We need the front end shield of a 60 mm servo motor. It bolts the motor to the machine and carries the main bearing. Datum: the mounting face.

- Machine: pilot 50 h7, 3 high; four 5.5 holes on a 70 circle, M5 screws with 8.5 heads put in from behind.
- Bearing 15 x 35 x 11, front side 3 behind the datum, held both ways.
- Shaft seal 15 x 23 x 5, inner side 1.5 behind the datum. A snap ring 17.9 across must pass from the front before it.
- Housing: joint face 12 behind, 54 bore, 60 square with corner channels 30.5 from the axis. Four M3 screws, one to a side, 27 out and 16.5 aside (clockwise, seen from the front), with heads 5.5 x 3 below the datum. An O-ring 55 x 1 lies in a 58 x 0.75 counterbore at the mouth of the bore.
- The winding starts 17.6 behind.

The bearing brings 374 N sideways and 68 N rearward; peak torque is 1.27 N m. Hosing and dust. 20,000 a year.

Bosses, notches and pockets on both sides, at this volume, call for a die casting in A380. The faces that locate something are turned.

An 8 mm plate takes the mounting screws. Behind it a 4 mm skirt follows the housing's outline. M5 heads clear that skirt by 0.1 mm, so washers don't fit.

The bearing rests on a shoulder at 3 mm. A circlip in a 37 x 1.6 groove takes the rearward push, and 1.2 mm of boss remains behind the groove. The boss ends at 16.8, short of the winding. Its wall is at least 2.7 mm around the bearing, for a seat pressure of 374/(35 × 11) = 1 MPa. The throat is 20 mm, so the snap ring passes.

Six pockets between 5 mm ribs take metal out around the seal hub. Notches 4.3 deep sink the M3 heads 1.3 mm below the face. A 53.96 mm spigot, 3.2 long, centres the flange in the housing. The joint face around it squeezes the O-ring by 0.25 mm, and the screw holes lie outside that ring.

The part in build123d (millimetres):

```python
"""Front flange."""

import functools
import math
from build123d import *

FRAME = 60
FLANGE_H = 12
LOBE_W = 39.4  # the four flats between the corner channels
CHANNEL_AF = 61  # across the floors of opposite channels
LOBE_R = 1.6
CHANNEL_R = 1
SCREW_OUT = 27  # body screws stand in pinwheels: this far out,
SCREW_ASIDE = 16.5  # and this far beside the middle of a flat
M3_CLEAR = 3.4
LEAD = 0.4  # lead-in chamfers
STOCK = 0.5  # on the machined faces of die castings
DRAFT_OUT = 1.5  # die castings
DRAFT_IN = 3
PLATE_W = 60.3  # at the parting line; draft brings it just under 60 at the mounting face
PLATE_T = 8
PLATE_R = 5
PLATE_EDGE = 0.7  # the rounded edge under its corners
PARTING_Z = PLATE_EDGE - PLATE_T
MOUNT_PCD = 70
MOUNT_D = 5.5
PILOT_D = 50
PILOT_H = 3
RECESS_D = 44.5
RIB_TOP = 1.5
RIB_W = 5
RIBS = 6
POCKET_D = 42.4
POCKET_FLOOR = -1
HUB_D = 28
HUB_TOP = 2.7
NOTCH_W = 7
NOTCH_DEPTH = 4.3
NOTCH_R = 0.5
SEAL_OD = 23  # radial shaft seal 15 x 23 x 5
SEAL_SEAT = -1.5
THROAT_D = 20
RELIEF_D, RELIEF_H = 26, 0.5  # clears the inner ring
FRONT_BEARING = (15, 35, 11)  # 6202
FRONT_SEAT = -3
CLIP_GROOVE_D = 37
CLIP_GROOVE_W = 1.6
CLIP_Z = FRONT_SEAT - FRONT_BEARING[2] - CLIP_GROOVE_W
FRONT_BOSS_D, FRONT_BOSS_END, BOSS_BEVEL = 40.5, -16.8, 0.8
FRONT_ROOM_D = 51
CORED_D = 3.2  # lightening holes in the lobe ends that have no screw
SPIGOT_H = 3.2
SPIGOT_PLAY = 0.04
FRONT_BORE = 54
MIN_Z = (Align.CENTER, Align.CENTER, Align.MIN)


def tan(degrees):
    return math.tan(math.radians(degrees))


def turned(x, y, degrees):
    c, s = math.cos(math.radians(degrees)), math.sin(math.radians(degrees))
    return x * c - y * s, x * s + y * c


def pinwheel(hand):
    """Four places, one to a side; hand -1 has the flange screws, +1 the lightening holes."""
    return [turned(hand * SCREW_ASIDE, -SCREW_OUT, 90 * k) for k in range(4)]


def outline(corners, plane=Plane.XY):
    """A face through (x, y) corners; a third number rounds that corner."""
    if sum(a[0] * b[1] - a[1] * b[0] for a, b in zip(corners, corners[1:] + corners[:1])) < 0:
        corners = corners[::-1]
    with BuildSketch() as sketch:
        with BuildLine():
            Polyline(*[c[:2] for c in corners], close=True)
        make_face()
        for x, y, *radius in corners:
            if radius:
                fillet(sketch.vertices().sort_by_distance((x, y, 0))[0], radius[0])
    return plane * sketch.face()


def facing_back(z):
    return Plane(origin=(0, 0, z), x_dir=(1, 0, 0), z_dir=(0, 0, -1))


def section(corners):
    """Half a section, as (radius, z), to be revolved about z."""
    return outline(corners, Plane.XZ)


def body_corners(inset=0.0):
    """The housing's outline: a square with four corner channels."""
    flat, flank = FRAME / 2 - inset, LOBE_W / 2 - inset
    root = (CHANNEL_AF / 2 - inset) * math.sqrt(2) - flank
    quarter = [(flat, flank, LOBE_R), (root, flank, CHANNEL_R), (flank, root, CHANNEL_R), (flank, flat, LOBE_R)]
    return [(*turned(x, y, 90 * k), r) for k in range(4) for x, y, r in quarter]


def screw_notches(hand, width, z, corner=False):
    """Round-ended notches about a pinwheel's screws, open to the flat, and with corner to the channel too."""
    r = width / 2
    far = [(2 * r, r), (2 * r, -2 * r)] if corner else [(r, r, r - 0.01), (r, -2 * r)]
    face = outline([(hand * (SCREW_ASIDE + x), y - SCREW_OUT, *round_) for x, y, *round_ in [(-r, -2 * r), (-r, r, r - 0.01), *far]])
    return [Pos(0, 0, z) * Rot(0, 0, 90 * k) * face for k in range(4)]


def notch_mouth(point):
    across, out = sorted((abs(point.X), abs(point.Y)))
    return out > FRAME / 2 - 0.5 and abs(across - SCREW_ASIDE) < NOTCH_W / 2 + 0.5 and -NOTCH_DEPTH - 0.01 < point.Z < 0


def flange_notches():
    with BuildPart() as notches:
        extrude(screw_notches(-1, NOTCH_W - 0.2, -NOTCH_DEPTH), amount=NOTCH_DEPTH + STOCK + 0.1, taper=-DRAFT_IN)
        fillet(notches.edges().group_by(Axis.Z)[0], NOTCH_R)
    return notches.solids()


@functools.cache
def flange_casting():
    """As it leaves the die, parted just above the underside of the plate."""
    lean, seat = tan(DRAFT_IN), FRONT_SEAT - STOCK
    bore, boss, room = FRONT_BEARING[1] / 2 - STOCK, FRONT_BOSS_D / 2, FRONT_ROOM_D / 2
    spigot_end, spigot = -FLANGE_H - SPIGOT_H, FRONT_BORE / 2 + STOCK
    with BuildPart() as casting:
        with BuildSketch(Plane.XY.offset(PARTING_Z)) as plate:
            RectangleRounded(PLATE_W, PLATE_W, PLATE_R)
        extrude(amount=STOCK - PARTING_Z, taper=DRAFT_OUT)
        extrude(-plate.sketch.face(), amount=PLATE_EDGE, taper=10)
        fillet(casting.faces().sort_by(Axis.Z)[0].edges(), PLATE_EDGE)
        extrude(outline(body_corners((FRAME - PLATE_W) / 2), facing_back(PARTING_Z)), amount=PARTING_Z + FLANGE_H + STOCK, taper=DRAFT_OUT)
        # pilot ring, recess and seal hub
        pilot = PILOT_D / 2 + STOCK
        revolve(section([(0, 0), (pilot + 1.2, 0), (pilot + 1.2, STOCK), (pilot + lean * PILOT_H, STOCK, 0.6), (pilot, PILOT_H), (RECESS_D / 2, PILOT_H, 0.4), (RECESS_D / 2 - 0.2, RIB_TOP, 0.4),
                         (HUB_D / 2, RIB_TOP), (HUB_D / 2 - 0.15, HUB_TOP, 0.5), (0, HUB_TOP)]), Axis.Z)
        # six pockets between the ribs
        with BuildSketch(facing_back(RIB_TOP)) as pockets:
            Circle(POCKET_D / 2)
            Circle(HUB_D / 2 + 0.2, mode=Mode.SUBTRACT)
            with PolarLocations(POCKET_D / 4, RIBS):
                Rectangle(POCKET_D, RIB_W, mode=Mode.SUBTRACT)
            fillet(pockets.vertices(), 1)
        extrude(amount=RIB_TOP - POCKET_FLOOR, taper=2 * DRAFT_IN, mode=Mode.SUBTRACT)
        fillet(casting.edges().filter_by_position(Axis.Z, POCKET_FLOOR - 0.01, POCKET_FLOOR + 0.01), 0.6)
        # spigot and bearing boss, with a groove between them to save metal
        revolve(section([(0, -FLANGE_H), (spigot + 1.2, -FLANGE_H), (spigot + 1.2, -FLANGE_H - STOCK), (spigot + lean * SPIGOT_H, -FLANGE_H - STOCK, 0.6), (spigot, spigot_end), (room - 1, spigot_end), (room - 1, FRONT_BOSS_END), (0, FRONT_BOSS_END)]), Axis.Z)
        revolve(section([(boss - BOSS_BEVEL - 1, FRONT_BOSS_END - 1), (boss, FRONT_BOSS_END + BOSS_BEVEL), (boss + 0.75, seat, 1), (room - 0.65, seat, 1), (room + 0.15, FRONT_BOSS_END - 1)]),
                Axis.Z, mode=Mode.SUBTRACT)
        # cored bores
        seal, throat = SEAL_OD / 2 - STOCK, THROAT_D / 2 - STOCK
        revolve(section([(0, FRONT_BOSS_END), (bore + 0.2, FRONT_BOSS_END), (bore - 0.5, seat, 0.8), (throat + 0.15, seat), (throat, FRONT_SEAT + 1), (throat + 0.2, SEAL_SEAT + STOCK),
                         (seal - 0.1, SEAL_SEAT + STOCK), (seal + 0.15, HUB_TOP), (0, HUB_TOP)]), Axis.Z, mode=Mode.SUBTRACT)
        with Locations((0, 0, -PLATE_T)), PolarLocations(MOUNT_PCD / 2, 4, 45):
            Cone(MOUNT_D / 2 - 0.6, MOUNT_D / 2 - 0.15, PLATE_T + STOCK, align=MIN_Z, mode=Mode.SUBTRACT)
        with Locations((0, 0, -FLANGE_H - STOCK)):
            with Locations(*pinwheel(1)):
                Cone(CORED_D / 2, CORED_D / 2 - 0.45, PLATE_T + 1, align=MIN_Z, mode=Mode.SUBTRACT)
            with Locations(*pinwheel(-1)):
                Cone(M3_CLEAR / 2 - 0.55, M3_CLEAR / 2 - 0.1, FLANGE_H + STOCK - NOTCH_DEPTH, align=MIN_Z, mode=Mode.SUBTRACT)
        # notches for the flange screws, rounded where they break through the flats
        add(flange_notches(), mode=Mode.SUBTRACT)
        fillet([edge for edge in casting.edges() if notch_mouth(edge.center())], NOTCH_R)
    return casting.part


def flange_rear_profile():
    """Joint face and spigot, from outside in."""
    r, end = (FRONT_BORE - SPIGOT_PLAY) / 2, -FLANGE_H - SPIGOT_H
    return [(FRAME * 0.62, -FLANGE_H), (r, -FLANGE_H), (r, end + LEAD), (r - LEAD, end)]


def flange_bore_profile():
    """Bearing seat, shoulder, relief and throat, from the mouth in."""
    r, relief = FRONT_BEARING[1] / 2, FRONT_SEAT + RELIEF_H
    return [(r + LEAD, FRONT_BOSS_END), (r, FRONT_BOSS_END + LEAD), (r, FRONT_SEAT), (RELIEF_D / 2, FRONT_SEAT), (RELIEF_D / 2, relief), (THROAT_D / 2, relief), (THROAT_D / 2, SEAL_SEAT + 1)]


def flange_face_profile():
    """Mounting face and pilot, from outside in."""
    return [(FRAME * 0.72, 0), (PILOT_D / 2, 0), (PILOT_D / 2, PILOT_H - 0.3), (PILOT_D / 2 - 0.3, PILOT_H)]


def flange_seal_profile():
    return [(SEAL_OD / 2 + 0.2, HUB_TOP), (SEAL_OD / 2, HUB_TOP - LEAD), (SEAL_OD / 2, SEAL_SEAT), (THROAT_D / 2 - 1, SEAL_SEAT)]


def outside(profile, z):
    """What the lathe takes off between a profile and the height z."""
    return section([*profile, (profile[-1][0], z), (profile[0][0], z)])


def inside(profile):
    """What the lathe takes out of a bore."""
    return section([(0, profile[0][1]), *profile, (0, profile[-1][1])])


with BuildPart() as flange:
    add(flange_casting())
    revolve(outside(flange_rear_profile(), FRONT_BOSS_END), Axis.Z, mode=Mode.SUBTRACT)
    revolve(inside(flange_bore_profile()), Axis.Z, mode=Mode.SUBTRACT)
    revolve(outside(flange_face_profile(), PILOT_H + 1), Axis.Z, mode=Mode.SUBTRACT)
    revolve(inside(flange_seal_profile()), Axis.Z, mode=Mode.SUBTRACT)
    with Locations((0, 0, CLIP_Z)):
        Cylinder(CLIP_GROOVE_D / 2, CLIP_GROOVE_W, align=MIN_Z, mode=Mode.SUBTRACT)
    with PolarLocations(MOUNT_PCD / 2, 4, 45):
        Hole(MOUNT_D / 2)
    with Locations(*pinwheel(-1)):
        Hole(M3_CLEAR / 2)

result = flange.part
```
